- Side member of a welded rectangular panel in a three-panel folding hearth screen. One piece must serve all six places.
- Panel height: 762 mm overall. Level members of the same section join it at both ends; no open ends may show.
- Depths below are from the fire face. Mesh, wires and ornament fill 2.5 to 11.5 mm and must not stand proud.
- Inner side: on most copies wire tips butt on it, centred at 8 mm. On some copies a sheet edge at 9.5 to 10.5 mm is welded to it at mid-height and needs a flat seat.
- Some copies carry two 15 mm hinge barrels, on the fire face or the outer side.
- Two panels fold together with 1.5 mm between them, inside 30 mm.
- Load: 580 N at each hinge when a side panel is pushed against its stop.
- Whole screen: 6 kg at most. Heat: 150 °C.
- 18,000 a year.

The filling ends 11.5 mm from the fire face, so a 12 mm square section covers it with 0.5 mm to spare, and two panels fold to 25.5 mm.

Solid bar would weigh 0.84 kg a piece, 5 kg for six. Tube with a 1 mm wall weighs 0.25 kg and can still be welded. The material is mild steel S235.

The outer corners have a 1.5 mm radius. That leaves each side flat from 1.5 to 10.5 mm, just enough for the sheet edge to seat fully.

Both ends are cut at 45 degrees on a cold saw with a length stop, so the joint closes the tube and can be ground flush. There are no holes or handed features, which lets one piece fit every place. The wall beside the hinge welds has to be proved under the 580 N load.

The part in OpenSCAD (millimetres):

```openscad
// Upright, along z and centred on the origin: its fire face lies at y = -6, its outer side toward +x.

$fn = 96;

HEIGHT = 762;
TUBE = 12;
TUBE_WALL = 1;
TUBE_R = 1.5;
length = HEIGHT;

module rounded_square(size, r) {
    offset(r = r)
        offset(delta = -r)
            square(size, center = true);
}

module tube() {
    linear_extrude(height = length + 2 * TUBE, center = true)
        difference() {
            rounded_square(TUBE, TUBE_R);
            rounded_square(TUBE - 2 * TUBE_WALL, TUBE_R - TUBE_WALL);
        }
}

// the welded corner is dressed blunt by hand, and drawn sharp
mid = (length - TUBE) / 2;

module mitres() {
    rotate([90, 0, 0])
        linear_extrude(height = 2 * TUBE, center = true)
            polygon([
                [-TUBE, -(mid - TUBE)],
                [TUBE, -(mid + TUBE)],
                [TUBE, mid + TUBE],
                [-TUBE, mid - TUBE],
            ]);
}

intersection() {
    tube();
    mitres();
}
```
